Design the arm that holds one wafer pad on a centring carrier, with x and y from the wafer's axis and z from the spacer on which the arm lies (within x 152 to 166, y 30.5 to 63). The pad is 21 x 8 x 2.5 mm; its face lies at radius 149.75, 24° from x, its base at z = 3, and its two M2 screws at radius 154.25, 6 mm apart. The carrier below offers M2.5 threads at (161.5, 35.5) and (161.5, 45.5) and holes for 2.5 mm dowels at (161.5, 40.5) and (161.5, 57), and rises past z = 0 where y is under 30. Wafers pass just below z = 0 and just above the pad, a wall stands at x = 170, and the carrier moves 2 mm toward it. The pad may push outward with 12 N, and charge must drain through the arm. 300 a year, for a cleanroom.

The arm has to fit between two wafer paths, so its height is settled: 3 mm under the pad plus the pad's 2.5 mm gives 5.5 mm, flush on top. I mill it from aluminium 6061-T6 and anodise it, with the seats left bare to conduct.

Its back at x = 166 keeps 2 mm from the wall when the carrier is open. It starts at y = 30.5, clear of the carrier's raised part. The tip ends 1.75 mm behind the pad's face, so only the pad can touch a rim. The pad's seat runs on to radius 163: no shoulder locates the pad, only its two countersunk screws.

At worst the 12 N acts on the pad's outer end and passes 25 mm from the outer dowel. That is 300 N mm, or about 18 N on the inner dowel, 16.5 mm away, and at most 30 N on the outer one. They are tight in this arm. The M2.5 heads sink into 3.5 mm counterbores and stay below the passing wafer.

The part in OpenSCAD (millimetres):

```openscad
// Wide rear finger.

$fn = 96;
eps = 0.01;

BOTH = [1, -1];
CLEAR = 2.9;  // M2.5
COUNTERBORE = 5;
DOWEL_FIT = 0.02;  // dowels are tight on one side and free on the other
LEAD_IN = 0.3;
POCKET_R = 149.75;
LEVEL_PITCH = 10;
PAD_L = 21;
PAD_W = 8;
PAD_T = 2.5;
PAD_SCREW_R = 4.5;  // behind the pad's face; M2, tightened to 0.1 N m
PAD_SCREW_PITCH = 6;
SPACER_T = 4.5;
FINGER_T = LEVEL_PITCH - SPACER_T;
TIP_R = 151.5;
TIP_OUT = 9;
TIP_IN = -7.5;
TIP_CORNER = 1;
BACK_CORNER = 3;
NECK_R = 2.5;
ROOT_PLAY = 0.5;
FINGER_SUNK = 3.5;
FINGER_DOWEL_D = 2.5;
FINGER_DOWEL_TIGHT = FINGER_DOWEL_D - DOWEL_FIT;

// The wide hand
angle = 24;
back = 166;
root = 30 + ROOT_PLAY;
neck = 146;
finger_heel = 153;
seat = [163, -13];
screws = [[161.5, 35.5], [161.5, 45.5]];
dowels = [[161.5, 40.5], [161.5, 57]];

module drill(places, diameter, depth) {
    for (p = places)
        translate([p[0], p[1], FINGER_T - depth])
            cylinder(d = diameter, h = depth + eps);
}

// A fitting hole with a lead-in.
module ream(places, diameter, depth) {
    drill(places, diameter, depth);
    for (p = places)
        translate([p[0], p[1], FINGER_T - LEAD_IN])
            cylinder(r1 = diameter / 2, r2 = diameter / 2 + LEAD_IN + eps, h = LEAD_IN + eps);
}

module counterbore(places, depth, head) {
    drill(places, CLEAR, depth);
    drill(places, COUNTERBORE, head);
}

function unit(v) = v / norm(v);

// The arc that rounds corner p, on the way from a to b.
function rounded(a, p, b, r) =
    let (
        u = unit(a - p),
        v = unit(b - p),
        half = acos(u * v) / 2,
        centre = p + unit(u + v) * r / sin(half),
        start = p + u * r / tan(half) - centre,
        sweep = sign(cross(p - a, b - p)) * (180 - 2 * half),
        steps = ceil($fn * abs(sweep) / 360)
    )
    [for (i = [0 : steps])
        let (t = sweep * i / steps)
        centre + [start[0] * cos(t) - start[1] * sin(t),
                  start[0] * sin(t) + start[1] * cos(t)]];

// A point in plan, from its place across and along the pad.
function on_pad(radial, along) =
    [radial * cos(angle) - along * sin(angle), radial * sin(angle) + along * cos(angle)];

pad_screws = [for (k = BOTH) on_pad(POCKET_R + PAD_SCREW_R, k * PAD_SCREW_PITCH / 2)];

// From the neck round the tip to the back edge.
inner = on_pad(TIP_R, TIP_IN);
outer = on_pad(TIP_R, TIP_OUT);
tip = [
    [neck, inner[1]],
    inner,
    outer,
    [back - BACK_CORNER, outer[1]],
    [back, outer[1] - BACK_CORNER]
];

module plan() {
    heel = [finger_heel, root];
    polygon(concat(
        [heel],
        rounded(heel, tip[0], tip[1], NECK_R),
        rounded(tip[0], tip[1], tip[2], TIP_CORNER),
        rounded(tip[1], tip[2], tip[3], TIP_CORNER),
        [tip[3], tip[4], [back, root]]
    ));
}

module pad_seat() {
    front = TIP_R - PAD_W;
    translate([0, 0, FINGER_T - PAD_T])
        rotate([0, 0, angle])
            linear_extrude(PAD_T + eps)
                polygon(concat(
                    rounded([front, seat[1]], seat, [seat[0], PAD_L], NECK_R),
                    [[seat[0], PAD_L], [front, PAD_L], [front, seat[1]]]
                ));
    drill(pad_screws, 2, FINGER_T + eps);  // M2
}

difference() {
    linear_extrude(FINGER_T) plan();
    pad_seat();
    counterbore(screws, FINGER_T + eps, FINGER_SUNK);
    ream(dowels, FINGER_DOWEL_TIGHT, FINGER_T + eps);
}
```
